This ring joins a wind turbine's fixed shaft to the flange on top of its mast, and also carries the earth current between them. From the joint's contact plane at z = 0, the mast flange below offers a raised face 96.5 mm across and 3 mm high, round a 57.45 mm hole over the mast's 48.15 mm bore, with six 9 mm holes on an 80 mm circle through which M8 × 16 screws come up, 4.5 mm of each shank being taken by that flange; from above comes a shaft stub of 33.94 mm under a 47 mm shoulder, to be welded in. A storm puts 600 N on the rotor 211 mm above the plane and braking adds 50 N m of torque, out in the rain, on 3,000 turbines a year.

The screws reach 16 - 4.5 = 11.5 mm above the contact plane, so the ring is 11.5 mm thick there and tapped right through; the tips end flush.

Underneath, a recess of 97 × 2.5 mm takes the raised face. It centres the turbine with 0.5 mm of play, room for the zinc on both parts. Since the raised face is 3 mm high, the rim hangs 0.5 mm clear and the clamped faces really touch. The rim brings the ring to 105 mm across and 14 mm high, and its top edge is rounded 1.5 mm.

The 34 mm bore takes the stub, with the shoulder resting on top and the weld underneath. The storm's 127 N m adds about 1.1 kN to the worst screw, which M8 holds easily.

S235 welds well. The blank is laser cut and turned all over; the holes are drilled and tapped in a jig after welding, so weld distortion doesn't shift them.

The model, in CadQuery:

```python
"""Base flange. z = 0 is the rim's underside; the joint's contact plane is the recess's floor, at z = 2.5."""

import cadquery as cq

M8 = 8
EDGE = 0.5  # chamfer on turned edges
REGISTER_D = 97
REGISTER_H = 2.5
FLANGE_D, FLANGE_T, FLANGE_EDGE = 105, 14, 1.5
FLANGE_BORE = 34
FLANGE_CIRCLE, FLANGE_BOLTS = 80, 6

register = cq.Workplane("XY").circle(REGISTER_D / 2).extrude(REGISTER_H)

flange = (
    cq.Workplane("XY")
    .circle(FLANGE_D / 2)
    .extrude(FLANGE_T)
    .faces(">Z")
    .edges()
    .fillet(FLANGE_EDGE)
    .faces(">Z")
    .workplane()
    .hole(FLANGE_BORE)
    .cut(register)
)
flange = flange.faces("<Z").edges().chamfer(EDGE)
flange = flange.faces(">Z").edges(cq.selectors.RadiusNthSelector(0)).chamfer(EDGE)
flange = (
    flange.faces(">Z")
    .workplane(origin=(0, 0, 0))
    .polarArray(FLANGE_CIRCLE / 2, 0, 360, FLANGE_BOLTS)
    .hole(M8)
)

result = flange
```
